Two of these bars, one above and one below, stiffen the rim round the mouth of a shot blasting head and carry its seal; at 60 heads a year that makes 120. Distances are from the tank wall. The bar stands on the front of a mouth plate, 70 mm away, and fits between two side bars whose inner faces are 392 mm apart. Its outer face takes either a rubber skirt under a steel strip, flat from 78 to 34 mm, or a brush holder. Five M6 screws hold either one, 80 mm apart about the middle and 54 mm from the wall; they reach 8.8 to 9 mm past the seal. Weld seams 4 mm high and a bulge of 3 mm must pass in front without touching.

The seal needs a straight, stiff face and threads that can be used again and again, so the bar is S355 plate, 392 × 45 × 8 mm, laser cut and welded in place.

Its 45 mm depth brings the front edge to 25 mm from the wall. That clears a seam on the bulge, 7 mm in all, by 18 mm. It also backs the strip's flat part from the mouth plate outward and runs 9 mm beyond it, so the rubber is clamped between two flat faces.

The five M6 holes are tapped right through the 8 mm. Both kinds of screw fill the whole thread and stand out by 1 mm at most. The holes lie 16 mm from the welded edge. The pattern is symmetrical, so one piece serves above and below, whether it carries skirt or brush.

CAD program (build123d, mm):

```python
"""Cross bar."""

from build123d import *

PLATE = 10
WEAR = 8


def row(pitch, count):
    return [pitch * (k - (count - 1) / 2) for k in range(count)]


MOUTH_Y = -80
MOUTH_HALF = 204
RIM_DEEP = 45
SEAL_SCREW_Y = -54
CROSS_SCREWS = row(80, 5)


def holes(places, diameter):
    """Sketch feature: round holes."""
    with Locations(*places):
        Circle(diameter / 2, mode=Mode.SUBTRACT)


def span(x, y, radius=0, mode=Mode.ADD):
    """Sketch feature: a rectangle between two values of x and two of y."""
    with Locations((sum(x) / 2, sum(y) / 2)):
        if radius:
            RectangleRounded(x[1] - x[0], y[1] - y[0], radius, mode=mode)
        else:
            Rectangle(x[1] - x[0], y[1] - y[0], mode=mode)


ends = (WEAR - MOUTH_HALF, MOUTH_HALF - WEAR)
screws = CROSS_SCREWS

with BuildPart() as part:
    with BuildSketch():
        span(ends, (MOUTH_Y + PLATE, MOUTH_Y + PLATE + RIM_DEEP))
        holes([(x, SEAL_SCREW_Y) for x in screws], 6)
    extrude(amount=-WEAR)

result = part.part
```
